Air returns from an air shower's chamber to the blower through this cover. The cleaner takes it off by hand each month to wash the coarse filter behind it.

- Datum: middle of the cover; x level, y up.
- Room: 860 mm between the door frames. The next panel begins at y 237.5, and the floor is at −267.7.
- It closes on ledges 4 mm behind the chamber's wall face and must be flush with that face. A 4 mm foam gasket, 20 mm wide, seals it.
- M4 threads in the ledges at (±205, ±216.5) may be 2.5 mm out sideways and 0.75 mm in height.
- Level slots of 9 x 5.5 mm in the upper ledge at (±310, 216.5) can hold the cover while it is unscrewed.
- Coarse filter: 625 x 255 x 10 mm, centred. Its rails need M4 studs at (±200, ±143.5).
- Air: 610 m³/h. The filter's 40 Pa draws the cover shut.
- Wiped with 70% isopropanol.
- 800 a year.

Hands and wet cloths meet this cover often, so it is bare 304, 1 mm thick, with all four edges hemmed. The open hems are 4 mm thick overall. They bring the face flush, stiffen the sheet, turn its cut edges away from the hands, and stop the gasket at about 3 mm.

The suction is 40 Pa × 0.858 × 0.471 m = 16 N and pulls the cover shut, so I make do with four thumb screws. How evenly they press the gasket is to be tested. They pass level slots of 9 x 5.5 mm, which take up the stated scatter.

The grille has 238 slots of 40 x 6 mm in staggered rows, within the filter's outline. Their area is 0.055 m², so the air passes at 0.169/0.055 = 3.1 m/s. I laser cut them, since 800 covers a year don't need a punching tool.

Holes take two studs to hang the cover by, two for knobs and four for the filter's rails. Two more studs, 630 mm apart, keep the 625 mm filter from sliding sideways.

The part in CadQuery (millimetres):

```python
"""Lower cover."""

import cadquery as cq

ROOM_D = 860
BASE_H = 55
T_SKIN = 1
STUD = 5  # the largest flush stud that clinches in a sheet of 1
HEM, HEM_LEG = 4, 6  # a cover's thickness over its hems
LEDGE_W = 32
SEAMS = (BASE_H + LEDGE_W, 560)  # middles of the ledge strips
COVER_GAP, SCREW_INSET, SCREW_ROW = 1, 20, (-205, 0, 205)
COVER_W = ROOM_D - 2 * COVER_GAP
COVER_H = SEAMS[1] - SEAMS[0] - 2 * COVER_GAP
HANGER_PITCH = 620
KNOB_PITCH = 710
COVER_SLOT = (9, 5.5)  # level: it gives an M4 screw 2.5 to either side, and 0.75 up or down
SLOT_L, SLOT_W, SLOT_PITCH, SLOT_COUNT = 40, 6, (46, 12), (13, 19)
PRE_W = 625
PRE_H = 255
RAIL_STUDS = (400, PRE_H + 32)
END_STUDS = PRE_W + 5
TOP_ROW = COVER_H / 2 + COVER_GAP - SCREW_INSET


def corners(size, at=(0, 0)):
    """The four corners of a rectangle."""
    return [(at[0] + i * size[0] / 2, at[1] + j * size[1] / 2) for j in (-1, 1) for i in (-1, 1)]


def pair(pitch, at=(0, 0)):
    return [(at[0] + i * pitch / 2, at[1]) for i in (-1, 1)]


def hemmed_sheet(plane, across, along):
    """Face on z = 0, an open hem behind each of two edges."""
    r = HEM / 2
    x = across / 2 - r  # where the bends start
    return (
        cq.Workplane(plane)
        .moveTo(HEM_LEG - x, HEM)
        .lineTo(-x, HEM)
        .threePointArc((-x - r, r), (-x, 0))
        .lineTo(x, 0)
        .threePointArc((x + r, r), (x, HEM))
        .lineTo(x - HEM_LEG, HEM)
        .lineTo(x - HEM_LEG, HEM - T_SKIN)
        .lineTo(x, HEM - T_SKIN)
        .threePointArc((x + r - T_SKIN, r), (x, T_SKIN))
        .lineTo(-x, T_SKIN)
        .threePointArc((-x - r + T_SKIN, r), (-x, HEM - T_SKIN))
        .lineTo(HEM_LEG - x, HEM - T_SKIN)
        .close()
        .extrude(along / 2, both=True)
    )


def holes(points, d, reach=5):
    """Holes that reach so far to each side of the face."""
    return cq.Workplane("XY").pushPoints(points).circle(d / 2).extrude(reach, both=True)


# the hems bear on the ledges
cover = hemmed_sheet("XZ", COVER_W, COVER_H - HEM).union(
    hemmed_sheet("YZ", COVER_H, COVER_W - HEM - 2 * HEM_LEG - 1)
)

# The lower cover, which the suction draws shut, has four thumb screws.
screw_slots = (
    cq.Workplane("XY")
    .pushPoints(corners((2 * SCREW_ROW[-1], 2 * TOP_ROW)))
    .slot2D(*COVER_SLOT)
    .extrude(5, both=True)
)
cover = (
    cover.cut(screw_slots)
    .cut(holes(pair(HANGER_PITCH, (0, TOP_ROW)) + pair(KNOB_PITCH), STUD))
    .cut(holes(corners(RAIL_STUDS) + pair(END_STUDS), 4))
)

# return grille
columns, rows = SLOT_COUNT
for nx, ny in ((columns, (rows + 1) // 2), (columns - 1, rows // 2)):
    grille = (
        cq.Workplane("XY")
        .rarray(SLOT_PITCH[0], 2 * SLOT_PITCH[1], nx, ny)
        .slot2D(SLOT_L, SLOT_W)
        .extrude(T_SKIN)
    )
    cover = cover.cut(grille)

result = cover
```
